A small servo needs its underside closed, with the control board carried inside; 20,000 a year, used outdoors in dry weather. With x from the case's middle and z from the underside, the case above is 23×12 mm with 1 mm corners, starts at z 3.2 and has a rebate 15.72×10.76 mm, 1 deep. The board is 9.1 wide from x −8.1 to 1.1, with a 5.2 wide tongue to x −9.3, and lies 0.8 thick on a 0.2 pad; four 1.2 mm screws at 20.4×9.4 have heads 2.2 across and 0.7 high that must not stand out below, and a soft lead grommet with a 4.7×2.35 neck crosses the −x end at z 2.5, where it must be squeezed to 2.15; the case above has its share of the notch, 5 wide and open below, up to z 3.575.

The cover has to hold a board, four screw heads and most of a grommet's height within 3.2 mm of height. At 20,000 a year it is moulded, in PA6-GF30, with 0.6° of draft.

The floor is 0.9 mm and the walls 1.3 mm, which leaves 9.4 mm between them for the 9.1 mm board. The corners stay solid for the screws. Each has a relief 2.5 mm square and 0.9 deep, so a 0.7 mm head ends 0.2 above the underside, and 2.3 mm of plastic is left above it to clamp.

Two lips, 0.62 thick and 0.8 high, stand along the long sides only, which keeps the lead's end free. They have 0.06 mm of play a side and stop 0.2 short of the rebate's floor, so the seam closes on its flat faces. The grommet's notch is open at the rim: the neck is laid in from above, and closing the case squeezes it.

The model, in build123d:

```python
"""Bottom cover."""

from build123d import *

CASE_L, CASE_W, CASE_R = 23, 12, 1
MIDDLE_Z = 3.2
DRAFT = 0.6  # degrees
WALL = 1.3
FLOOR = 0.9
BOTTOM_R = 0.3
LEAD_IN, INSIDE_R = 0.3, 0.35
LIP_L, LIP_T, LIP_R, LIP_H = 15.6, 0.62, 1.1, 0.8
SCREW_PITCH_X, SCREW_PITCH_Y = 20.4, 9.4
SCREW_CLEAR = 1.3
RELIEF, RELIEF_H, RELIEF_R = 2.5, 0.9, 1.1  # corner reliefs for the heads
CORNER_BLOCK = 3.15
LEAD_Z = 2.5
NOTCH_W, NOTCH_H = 5, 2.15
UP = (Align.CENTER, Align.CENTER, Align.MIN)


def level(z):
    return Plane.XY.offset(z)


def corners():
    return GridLocations(SCREW_PITCH_X, SCREW_PITCH_Y, 2, 2)


def lip_span(wall=WALL):
    return CASE_W - 2 * (wall - LIP_T)


def joint_outline(z, play=0, wall=WALL):
    """The outside of the lips of a stepped joint; with play, their rebate."""
    with BuildSketch(level(z)) as outline:
        RectangleRounded(LIP_L + 2 * play, lip_span(wall) + 2 * play, LIP_R + play)
    return outline.sketch


def lips(wall=WALL):
    """The two lips of a stepped joint, standing on z = 0, with their lead-in."""
    with BuildPart() as pair:
        extrude(joint_outline(0, wall=wall), amount=LIP_H)
        chamfer(pair.edges().group_by(Axis.Z)[-1], LEAD_IN)
        Box(CASE_L, CASE_W - 2 * wall, LIP_H, align=UP, mode=Mode.SUBTRACT)
    return pair.part


def bottom_room():
    with BuildPart() as room:
        with BuildSketch(level(MIDDLE_Z)) as outline:
            Rectangle(CASE_L - 2 * WALL, CASE_W - 2 * WALL)
            with GridLocations(CASE_L, CASE_W, 2, 2):
                Rectangle(2 * CORNER_BLOCK, 2 * CORNER_BLOCK, mode=Mode.SUBTRACT)
            fillet([v for v in outline.vertices() if abs(v.X) < CASE_L / 2 - 2 and abs(v.Y) < CASE_W / 2 - 2], RELIEF_R)
        extrude(amount=FLOOR - MIDDLE_Z, taper=DRAFT)
        fillet(room.edges().group_by(Axis.Z)[0], INSIDE_R)
    return room.part


def bottom_body():
    with BuildPart() as body:
        with BuildSketch(level(MIDDLE_Z)):
            RectangleRounded(CASE_L, CASE_W, CASE_R)
        extrude(amount=-MIDDLE_Z, taper=DRAFT)
        fillet(body.edges().group_by(Axis.Z)[0], BOTTOM_R)
        with BuildSketch():  # reliefs for the screw heads
            with GridLocations(CASE_L, CASE_W, 2, 2):
                RectangleRounded(2 * RELIEF, 2 * RELIEF, RELIEF_R)
        extrude(amount=RELIEF_H, mode=Mode.SUBTRACT)
    return body.part


with BuildPart() as cover:
    add(bottom_body())
    add(bottom_room(), mode=Mode.SUBTRACT)
    with Locations((0, 0, MIDDLE_Z)):
        add(lips())
    with Locations((0, 0, RELIEF_H)), corners():
        Cylinder(SCREW_CLEAR / 2, MIDDLE_Z, align=UP, mode=Mode.SUBTRACT)
    with Locations((WALL / 2 - CASE_L / 2, 0, LEAD_Z)):  # notch for the grommet
        Box(2 * WALL, NOTCH_W, NOTCH_H, mode=Mode.SUBTRACT)

result = cover.part
```
